This panel closes the rear left corner of a walking robot's faceted cover; ten are needed a year. With the datum at the centre of the rim plane, x to the nose, y to the left and z up, its rim runs through (-525, 0), (-525, 137), (-294, 281) and (-158, 281) mm, and its top edge, 202 mm higher, through (-315, 0), (-315, 64) and (-158, 162) mm. It meets the roof along that top edge, the flank along the line from (-158, 281, 0) to (-158, 162, 202), and its mirror image along y = 0, all in permanent closed seams; it keeps out dust and takes handling knocks indoors, but no payload.

The corner points describe three flats: half the tail, the slanted corner and a triangle that lies in the flank. I make them from one laser-cut sheet of 0.91 mm 5052-H32, which bends and welds well and keeps a cover without payload light. Two straight bends, of about 42° and 28°, replace two welded seams.

The inside bend radius is 1 mm, slightly more than the sheet. Each flat is cut back to where its bend begins. At the outer seams the inner edges stop 0.06 mm apart, so a TIG weld can close them with little filler and the outside can be rounded off.

The triangle puts the flank seam on a flat face, 136 mm from the fold between flank and corner at the rim. Seam and fold meet at the top, where the triangle's tip is too narrow for the brake's die; its last 10 mm or so are dressed by hand before welding. The panel has no holes. At ten a year, laser and press brake need no special tool.

The model, in FreeCAD:

```python
"""Shell rear left. The origin lies 517 mm under the centre of the rim plane; the axes point as in the brief."""

import math
import FreeCAD as App
import Part
from FreeCAD import Vector

HIP_Z = 375
SHELL_T, SHELL_R, SEAM = 0.91, 1, 0.06
RIM_Z, SHELL_H = HIP_Z + 142, 202
RIM, ROOF = (525, 294, 281), (315, 158, 162)  # half length, half length of the flank, half width
SWEEP = 32  # of the corner facets, in plan
QUARTERS = [(1, 1), (-1, 1), (-1, -1), (1, -1)]


def polygon(points):
    return Part.Face(Part.makePolygon(points + points[:1]))


def shell_corner(level, which):
    """A corner of the rim or roof in the first quarter: 0 ends the nose, 1 the flank."""
    length, flank, width = level
    z = RIM_Z + SHELL_H * (level is ROOF)
    if which:
        return Vector(flank, width, z)
    return Vector(length, width - (length - flank) * math.tan(math.radians(SWEEP)), z)


def facets():
    """The outer corners of each flat of the shell, anticlockwise from outside."""
    (a, b), (c, d) = ([shell_corner(level, k) for k in (0, 1)] for level in (RIM, ROOF))
    seam, flats = Vector(d.x, b.y, b.z), {}

    def turn(points, sx, sy):
        return [Vector(sx * p.x, sy * p.y, p.z) for p in points][::sx * sy]

    for q in QUARTERS:
        flats["nose", q] = turn([Vector(a.x, 0, a.z), a, c, Vector(c.x, 0, c.z)], *q)
        flats["corner", q] = turn([a, b, d, c], *q)
        flats["gore", q] = turn([b, seam, d], *q)
    for s in (-1, 1):
        flats["flank", s] = turn([d, seam, Vector(-seam.x, seam.y, seam.z), Vector(-d.x, d.y, d.z)], 1, s)
    flats["roof", 0] = [p for q in QUARTERS for p in turn([c, d], *q)]
    return flats


def normal(flat):
    a, b, c = facets()[flat][:3]
    return (b - a).cross(c - b).normalize()


def trimmed(flat, family):
    """A flat's corners, set back to where its bends begin, and at seams so that the inner edges almost meet."""
    points, n, limits = facets()[flat], normal(flat), []
    for a, b in zip(points, points[1:] + points[:1]):
        spot = a + (b - a) * 0.25
        other = next((k for k, v in facets().items() if k != flat and any(
            (spot - p).Length + (q - spot).Length < (q - p).Length + 1e-6
            for p, q in zip(v, v[1:] + v))), None)
        half = math.tan(math.acos(min(n.dot(normal(other)), 1)) / 2) if other else 0
        if other in family:
            setback = (SHELL_R + SHELL_T) * half
        else:
            setback = SHELL_T * half + (SEAM / 2 if other else 0)
        limits.append((n.cross(b - a).normalize(), setback))
    corners = []
    for p, (u, s), (v, t) in zip(points, limits[-1:] + limits, limits):
        k = u.dot(v)
        corners.append(p + (u * (s - t * k) + v * (t - s * k)) * (1 / (1 - k ** 2)))
    return corners


def shell_bend(flange, family):
    """The ends of the line where the bend to that flange leaves the first flat, and its angle."""
    base, inner = facets()[family[0]], trimmed(family[0], family)
    outer = facets()[flange]
    k = next(k for k in range(len(base)) if base[k - 1] in outer and base[k] in outer)
    a, along = inner[k - 1], (inner[k] - inner[k - 1]).normalize()
    far = [(trimmed(flange, family)[outer.index(p)] - a).dot(along) for p in (base[k - 1], base[k])]
    return (a + along * (max(far[0], 0) + 0.5),
            a + along * (min(far[1], (inner[k] - a).Length) - 0.5),
            math.degrees(normal(family[0]).getAngle(normal(flange))))


CORNERS = [[("corner", q), ("nose", q), ("gore", q)] for q in QUARTERS]
family = CORNERS[1]

pieces = [polygon(trimmed(flat, family)).extrude(normal(flat) * -SHELL_T) for flat in family]
for flange in family[1:]:
    (a, b, angle), n = shell_bend(flange, family), normal(family[0])
    section = polygon([a, b, b - n * SHELL_T, a - n * SHELL_T])
    pieces.append(section.revolve(a - n * (SHELL_R + SHELL_T), (b - a).normalize(), angle))
panel = pieces[0].multiFuse(pieces[1:]).removeSplitter()

result = panel
Part.show(result)
```
